- Closes two round ports in the rear wall of a simulator's base, so that visitors see a dark, tidy face instead of belts and cables.
- Datum: the point midway between the ports, on the wall's inner face.
- Ports: 200 mm across, centres 155 mm to each side.
- It goes on from inside. The wall is flat there and 396 mm high, with the ports at mid-height.
- Double-sided foam tape, 12 mm wide and 1 mm thick, is to hold it.
- No load but its own weight and the shaking of the base.
- 12 a year, for indoor use.

One pane over both ports is simpler to place than two, and the wall between them hides that it is one piece. It measures 550 × 240 mm, which leaves 20 mm around each port: 12 mm for the tape and 8 mm so that the tape stays out of sight.

Smoked acrylic gives the dark look through its whole thickness, so there is nothing to paint. At 3 mm it weighs about half a kilogram, which the tape holds with ease, without screws through the wall.

The laser cuts the outline with its 20 mm corners in one pass, and the edge needs no further work.

The part in build123d (millimetres):

```python
"""Port window. Smoked pane behind the two inner ports of each rear wall.

z = 0 is its taped face, 1 mm (the tape) inward of the wall's inner face; z points into the base.
"""

import math
from build123d import *

PORT_D = 200
PORT_PITCH = 310


def outline(corners):
    """A sketch through corners (x, y), or (x, y, radius) where they are rounded."""
    if sum(a[0] * b[1] - b[0] * a[1] for a, b in zip(corners, corners[1:] + corners[:1])) < 0:
        corners = corners[::-1]
    ends = []
    for a, b, c in zip(corners[-1:] + corners[:-1], corners, corners[1:] + corners[:1]):
        p, r = Vector(*b[:2]), b[2] if len(b) > 2 else 0
        u, v = (Vector(*a[:2]) - p).normalized(), (Vector(*c[:2]) - p).normalized()
        half = math.radians(u.get_angle(v)) / 2
        ends.append((p + u * r / math.tan(half), p + (u + v).normalized() * (r / math.sin(half) - r), p + v * r / math.tan(half)) if r else (p,))
    with BuildSketch() as face:
        with BuildLine():
            for here, following in zip(ends, ends[1:] + ends[:1]):
                if len(here) == 3:
                    ThreePointArc(*here)
                Line(here[-1], following[0])
        make_face()
    return face.sketch


def oblong(x0, x1, y0, y1, radius=0):
    return outline([(x0, y0, radius), (x1, y0, radius), (x1, y1, radius), (x0, y1, radius)])


def window_outline(inset=0):
    half = PORT_D / 2 + 20 - inset
    return oblong(-PORT_PITCH / 2 - half, PORT_PITCH / 2 + half, -half, half, 20 - inset)


with BuildPart() as window:
    extrude(window_outline(), amount=3)

result = window.part
```
